A ball bearing slides in a plate, and something must back its outer ring from outside and set its preload. The plate has an M26 x 0.5 thread, 2.3 mm deep from its outer face; the bearing's face lies 1.8 mm below that outer face. The outer ring can be pressed between 19.2 and 21.4 mm diameter. Inside it turn the inner ring, 12.1 mm across, and a screw head 10 mm across and 1.5 high, and neither may be touched. The piece is set with 0.6 N m, then holds 1,200 N of outward thrust at peak, and may stand out of the plate by 0.5 mm at most. Quantity: 1,500 a year, used indoors and dry.

With 1.8 mm of depth available, the ring is a thin threaded disc, M26 x 0.5, flush with the plate. The bearing presses at about 20.3 mm diameter and the thread holds at about 25.7, so the thrust twists the ring. At 1,200 N the stress at the inner corners is an estimated 250 MPa. That is too near the 276 MPa yield of 6061 aluminium; drawn free-cutting steel has about 375 and turns cleanly.

The opening is a 14 mm hexagon, which also takes the key. It clears the turning inner ring by 0.95 mm, and its corners, 16.2 across, stay inside the pressed face. The screw head fills most of the depth, so the key has to be hollow.

Bearing face and thread are turned in one chucking, so that the ring presses squarely. A 0.3 mm chamfer starts the thread. The hexagon is broached and the ring blackened. At 0.6 N m the fine thread gives about 150 N of preload.

The model, in build123d:

```python
"""Lock ring. Its upper face backs the end bearing's outer ring, and sets the preload; a hexagon bit turns it."""

from build123d import *

EDGE = 0.3  # chamfer that starts the thread
RING_D = 26
RING_T = 1.8
RING_KEY = 14
UP = (Align.CENTER, Align.CENTER, Align.MIN)

with BuildPart() as ring:
    Cylinder(RING_D / 2, RING_T, align=UP)
    chamfer(ring.edges().sort_by(Axis.Z)[-1], EDGE)
    with BuildSketch():
        RegularPolygon(RING_KEY / 2, 6, major_radius=False)
    extrude(amount=RING_T, mode=Mode.SUBTRACT)

result = ring.part
```
